Between a gripper's two support blocks is a space full of cables and air tubes. This part closes one of its open sides.

Datum: the middle of the opening.
- The opening is 200 mm wide and 143 mm high, between an upper and a lower plate.
- Each block has a flat strip to seat on, from 100 to 116 mm either side of the middle. It has M5 threads 108 mm out, 35 mm above and 35 mm below the middle.
- Two M10 screw heads, 16 mm in diameter and 10 mm high, hang from the upper plate 31 mm either side of the middle. They stand 7 mm out through the plane of this part.
- It must come off for work on the lines.
- No load but its own weight and a push by hand.
- It hangs over open food and is wiped down wet.
- 700 a year.

Over food, a painted cover could flake, so this one is bare stainless steel 304. It carries nothing, and 2 mm is stiff enough across a 200 mm opening. A flat laser-cut blank needs no bends.

The cover is 232 mm wide, which brings each side edge to the end of the block's seating strip. It is 142 mm high, so 0.5 mm stays free at the upper and lower plates and it drops in without being fitted. Four 5.5 mm holes match the M5 threads.

The screw heads decide the upper edge. They stand out through the cover's plane, so a notch 84 mm wide and 11 mm deep goes round both. It passes the heads with 2.7 mm at the sides and 1.5 mm below. One wide notch is simpler to cut and wipe than two small ones. The corners are rounded to 2 mm and the edges deburred, because hands wipe along them.

The model, in build123d:

```python
"""Adapter cover."""

from collections import namedtuple
from build123d import *

def corners(w, h, u=0, v=0):
    return [(u + a * w / 2, v + b * h / 2) for a, b in ((-1, -1), (1, -1), (1, 1), (-1, 1))]


CLEAR = {3: 3.4, 4: 4.5, 5: 5.5, 6: 6.6, 8: 9, 10: 11, 12: 13.5, 16: 17.5, 20: 22}
Bolts = namedtuple("Bolts", "points size")
SHEET = 2
BLOCK_H = 143
ADAPTER_COVER_BOLTS = Bolts(corners(216, 70), 5)
CUTS = []


def note(kind, **sizes):
    CUTS.append(dict(kind=kind, **sizes))


def outline(points, r=0):
    """A sketch through points (u, v) or (u, v, corner radius)."""
    face = Face(Wire.make_polygon([p[:2] for p in points]))
    for p in points:
        radius = p[2] if len(p) > 2 else r
        if radius:
            face = face.fillet_2d(radius, [face.vertices().sort_by_distance((*p[:2], 0))[0]])
    return face


def disc(d, u=0, v=0):
    return Face(Wire.make_circle(d / 2, Plane((u, v, 0))))


def prism(plane, sketch, z0, z1, edge=0, mode=Mode.ADD):
    """Extrudes a sketch from z0 to z1 over the plane; edge rounds both rims."""
    solid = Solid.extrude(Pos(0, 0, z0) * sketch, (0, 0, z1 - z0))
    if edge:
        rims = solid.edges().group_by(Axis.Z)
        solid = solid.fillet(edge, rims[0] + rims[-1])
    add(plane.location * solid, mode=mode)


def plate(sketch, t, holes=(), plane=Plane.XY):
    """A flat blank on the plane, with the holes (sketches) that the laser cuts."""
    blank = sketch.cut(*holes).faces()[0] if holes else sketch
    prism(plane, blank, 0, t)
    note("panel", plane=plane, sketch=blank, t=t, length=0, angle=0, span=None)


def holes_for(bolts):
    return [disc(CLEAR[bolts.size], *p) for p in bolts.points]


def make_adapter_side(*holes):
    """Its notch clears the two M10 screw heads under the upper plate."""
    h = BLOCK_H / 2 - 0.5
    half = [(116, -h), (116, h), (42, h), (42, h - 11)]
    with BuildPart() as part:
        plate(outline(half + [(-u, v) for u, v in half[::-1]], 2), SHEET, [*holes, *holes_for(ADAPTER_COVER_BOLTS)])
    return part.part


result = make_adapter_side()
```
